A stepper motor needs its shaft, 20,000 a year. z = 0 is the motor's front face, positive to the rear.

Customers mount on 14 mm ends that reach z = −35 and z = 180; the front one takes a 5 x 5 x 25 mm key, sunk 3 mm. Bearings with a 15 mm bore sit at z = 6 to 17 and z = 133 to 144, each against a shoulder of 19.2 to 21.6 mm on its inner side.

Between them the rotor's cores, 20 mm bore, fill z = 20.5 to 125.5. They are pressed on from the rear. Each has a tab 3.96 mm wide that reaches in to 8.9 mm from the axis. Between the cores lie, by turns, axially magnetised rings 2.5 mm thick, whose flux must not leak through the shaft, and aluminium spacers of 1 mm. Both have a 20.3 mm bore.

Loads: 220 N sideways at z = −20, 60 N along the axis, 8.6 N m. The magnets also pull the rotor sideways by 9 N per micron of offset, in an air gap of 0.1 mm. Dry, indoors.

A magnetic steel would short the magnets, so the shaft is turned from stainless 303, which is non-magnetic and cuts freely.

Stiffness sets the middle. Between bearings 127 mm apart, a 20 mm diameter gives 77EI/L³ = 57 N/µm, six times the magnets' pull. The cores' seat is knurled and ground to 20.04 mm for the press fit. A groove 4 mm wide and 1.3 mm deep, open to the rear, takes the tabs as the cores are pushed on.

A 21.5 mm collar stops the first core at z = 20.5 and is also the front bearing's shoulder. The seat's own end is the rear one. Journals are 15.01 mm, with undercuts 1.3 mm wide so that the grinding wheel can run out.

At the undercut beside the front bearing's shoulder, bending and torsion together give about 34 MPa, far below the steel's yield of about 240. Centre holes in both ends serve the grinding.

The model, in build123d:

```python
"""Shaft."""

from math import radians, tan
from build123d import *

FRONT_CAP, STACK, REAR_CAP = 17, 112, 21
STACK_END = FRONT_CAP + STACK
BODY = STACK_END + REAR_CAP
SHEET = 0.5
MODULES, CORE_SHEETS = 4, 23
CORE, CORE_BORE = CORE_SHEETS * SHEET, 20
MAGNET_T = 2.5
SPACER_T = 1
MODULE_STEP = 2 * CORE + MAGNET_T + SPACER_T
ROTOR_LENGTH = MODULES * MODULE_STEP - SPACER_T
ROTOR_START = FRONT_CAP + (STACK - ROTOR_LENGTH) / 2  # front face of the first core
CORE_KEY_W = 4
CORE_KEY_DEPTH = 1.3
BEARING_BORE = 15
BEARING_W = 11
FRONT_BEARING, REAR_BEARING = 6, 133
SHAFT_D, REAR_SHAFT, END_CHAMFER = 14, 30, 0.5
CENTRE_D, CENTRE_CONE, CENTRE_DEPTH = 2.5, 5.3, 5.5  # DIN 332 A 2.5 x 5.3
FRONT_SHAFT = 35
JOURNAL_D = BEARING_BORE + 0.01  # m5
SEAT_D, COLLAR_D = CORE_BORE + 0.04, 21.5  # the cores' seat is knurled, then ground to this size; both are shoulders of 19.2 to 21.6 for a 6202
UNDERCUT_D, UNDERCUT_W = 14.4, 1.3  # run-out for the grinding wheel
KEY_W, KEY_LENGTH, KEY_DEPTH, KEY_AT = 5, 25, 3, -19  # DIN 6885 A 5 x 5 x 25
KEYWAY_W, KEYWAY_LENGTH = KEY_W - 0.03, KEY_LENGTH + 0.2  # P9


def slope(height, angle):
    return height * tan(radians(angle))


def shaft_profile():
    """Radius and z from the front end to the rear end, without the undercuts."""
    end, journal, collar, seat, c = SHAFT_D / 2, JOURNAL_D / 2, COLLAR_D / 2, SEAT_D / 2, END_CHAMFER
    front, shoulder, rear = -FRONT_SHAFT, FRONT_BEARING + BEARING_W, BODY + REAR_SHAFT
    return [(end - c, front), (end, front + c), (end, -1), (journal, 0), (journal, shoulder), (collar, shoulder), (collar, ROTOR_START),
            (seat, ROTOR_START), (seat, REAR_BEARING - 1), (seat - 0.3, REAR_BEARING), (journal, REAR_BEARING), (journal, BODY - 0.5),
            (end, BODY + 0.5), (end, rear - c), (end - c, rear)]


UNDERCUTS = [FRONT_BEARING + BEARING_W - UNDERCUT_W, REAR_BEARING]

cone = (CENTRE_CONE - CENTRE_D) / 2 / tan(radians(30))
centre = [(CENTRE_CONE / 2, 0), (CENTRE_D / 2, cone), (CENTRE_D / 2, CENTRE_DEPTH - slope(CENTRE_D / 2, 31)), (0, CENTRE_DEPTH)]
with BuildPart() as shaft:
    with BuildSketch(Plane.XZ):
        with BuildLine():
            Polyline(*[(r, z - FRONT_SHAFT) for r, z in centre[::-1]], *shaft_profile(), *[(r, BODY + REAR_SHAFT - z) for r, z in centre], close=True)
        make_face()
        with Locations(*[(UNDERCUT_D / 2, z) for z in UNDERCUTS]):
            Rectangle(1, UNDERCUT_W, align=Align.MIN, mode=Mode.SUBTRACT)
    revolve(axis=Axis.Z)
    with BuildSketch(Plane.XZ.offset(KEY_DEPTH - SHAFT_D / 2)):  # keyway of the output end
        with Locations((0, KEY_AT)):
            SlotOverall(KEYWAY_LENGTH, KEYWAY_W, rotation=90)
    extrude(amount=-SHAFT_D / 2, mode=Mode.SUBTRACT)
    with BuildSketch(Plane.XZ.offset(CORE_KEY_DEPTH - SEAT_D / 2)):  # groove for the cores' tabs, open at the rear
        with Locations((0, (ROTOR_START + REAR_BEARING) / 2)):
            SlotCenterToCenter(REAR_BEARING - ROTOR_START, CORE_KEY_W, rotation=90)
    extrude(amount=-SHAFT_D / 2, mode=Mode.SUBTRACT)

result = shaft.part
```
